The whole load of a 3.2 t hoist hangs on one chain, 31.4 kN at the rating and four times that before anything may break, and this wheel draws it in by 240 mm a turn; the links are of 10 mm wire, at 30 mm pitch and 33 mm wide. Counted from the chain's plane, it runs in two 42 mm bushes from 21 to 32 mm out, and on one side carries a gear from 33.3 to 71.3 mm, which brings in 1,199 N m through eight round ribs, 9.85 mm across and centred 23.7 mm from the axis, and is kept on by a snap ring of 2.5 mm wire, which sits in a recess in the gear's outer face, 5.1 mm deep and 47.5 mm across. A 21.9 mm shaft turns inside it, guide rollers leave a radius of 47.9 mm, a chain stripper 10 mm wide reaches to 21.5 mm from the axis, and 6,000 a year go into outdoor use.

Eight links of 30 mm make 240 mm, and every second one lies flat, so there are four pockets. They are 34.5 mm wide, with 0.75 mm beside the link. A groove 13 mm wide, down to a radius of 20 mm, takes the upright links and the stripper.

The pockets are forged in. They face 45° away from the dies' pull, so end walls flared by less than 45° would lock in the die. Mine flare 49° over the first 4 mm, where they drive the link, and 60° above, where it swings out.

Wheel and axle are one piece, with 41.85 mm journals and a 22 mm bore. Eight milled flutes, 2.2 mm deep, take the gear's ribs. Inside them remains a tube of 37.4 mm, which sees 133 MPa in shear at 1,199 N m. A round groove near the end holds the snap ring.

20MnCr5, case-hardened, gives pockets that resist wear over a tough core. Journals and bore are ground afterwards.

CAD program (CadQuery, mm):

```python
"""Load sheave."""

import cadquery as cq
from math import radians, tan

PLAY = 0.3
BUSH_FIT = 0.15
POCKETS, POCKET_FLOOR, POCKET_L, POCKET_W, POCKET_END, POCKET_DRAFT = 4, 28.9, 44, 34.5, 21.5, 5
POCKET_RAMPS = [(4, 49), (15, 60)]  # rise and flare: the first drives the link and keeps it seated, the second lets it swing out
SHEAVE_R, SHEAVE_GROOVE_R, SHEAVE_GROOVE_W, JOURNAL_D, SHAFT_D = 45, 20, 13, 42, 22
PLATE_T = 6
INNER_Z = 24
OUTER_Z = INNER_Z + PLATE_T
BUSH_FLANGE = 3
SHEAVE_HALF, SHEAVE_FRONT, GEAR_Z = INNER_Z - BUSH_FLANGE - 0.2, OUTER_Z + 2.3, OUTER_Z + BUSH_FLANGE + PLAY
LOAD_GEAR_W = 38
FLUTES, FLUTE_D, FLUTE_ROOT = 8, 10, 18.7
SNAP_GROOVE = 39.5
SNAP_GROOVE_R = 1.4
SNAP_EDGE = 3.75
SHEAVE_END = GEAR_Z + LOAD_GEAR_W


def bored(profile, bore):
    """A round body about z from corners (r, z), with a bore."""
    corners = [(bore / 2, profile[0][1]), *profile, (bore / 2, profile[-1][1])]
    return cq.Workplane("XZ").polyline(corners).close().revolve(360, (0, 0, 0), (0, 1, 0))


JOURNAL_R, SNAP_Z = (JOURNAL_D - BUSH_FIT) / 2, SNAP_EDGE - SHEAVE_END
SHEAVE = [(JOURNAL_R - 0.5, -SHEAVE_END), (JOURNAL_R, 0.8 - SHEAVE_END), (JOURNAL_R, -SHEAVE_HALF), (SHEAVE_R, -SHEAVE_HALF),
          (SHEAVE_R, SHEAVE_HALF), (JOURNAL_R, SHEAVE_HALF), (JOURNAL_R, SHEAVE_FRONT - 0.8), (JOURNAL_R - 0.5, SHEAVE_FRONT)]
SHEAVE_MOUTH = [(SHAFT_D / 2 + 0.15, -SHEAVE_END), (SHAFT_D / 2 - 0.3, 2 - SHEAVE_END)]


def pocket():
    """The bed of one flat link, facing +x; its oval ends lie along the link's crown."""
    sections = []
    height, run = 0, POCKET_L / 2 - POCKET_END
    for rise, flare in [(0, 0)] + POCKET_RAMPS:
        height, run = height + rise, run + rise * tan(radians(flare))
        half = POCKET_W / 2 + height * tan(radians(POCKET_DRAFT))
        section = (
            cq.Workplane("YZ", origin=(POCKET_FLOOR + height, 0, 0))
            .moveTo(run, -half)
            .ellipseArc(POCKET_END, half, -90, 90)
            .lineTo(-run, half)
            .ellipseArc(POCKET_END, half, 90, 270)
            .close()
        )
        sections.append(section.val())
    return cq.Workplane(obj=cq.Solid.makeLoft(sections, True))


sheave = bored(SHEAVE, SHAFT_D)

bed = pocket()
for i in range(POCKETS):
    sheave = sheave.cut(bed.rotate((0, 0, 0), (0, 0, 1), (i + 0.5) * 360 / POCKETS))

groove = (
    cq.Workplane("XY", origin=(0, 0, -SHEAVE_GROOVE_W / 2))
    .circle(3 * SHEAVE_R / 2)
    .circle(SHEAVE_GROOVE_R)
    .extrude(SHEAVE_GROOVE_W)
)
snap_groove = (
    cq.Workplane("XZ")
    .moveTo(SNAP_GROOVE / 2 + SNAP_GROOVE_R, SNAP_Z)
    .circle(SNAP_GROOVE_R)
    .revolve(360, (0, 0, 0), (0, 1, 0))
)
flutes = (
    cq.Workplane("XY", origin=(0, 0, -SHEAVE_END))
    .polarArray(FLUTE_ROOT + FLUTE_D / 2, 0, 360, FLUTES)
    .circle(FLUTE_D / 2)
    .extrude(LOAD_GEAR_W)
)

result = sheave.cut(groove).cut(bored(SHEAVE_MOUTH, 0)).cut(snap_groove).cut(flutes)
```
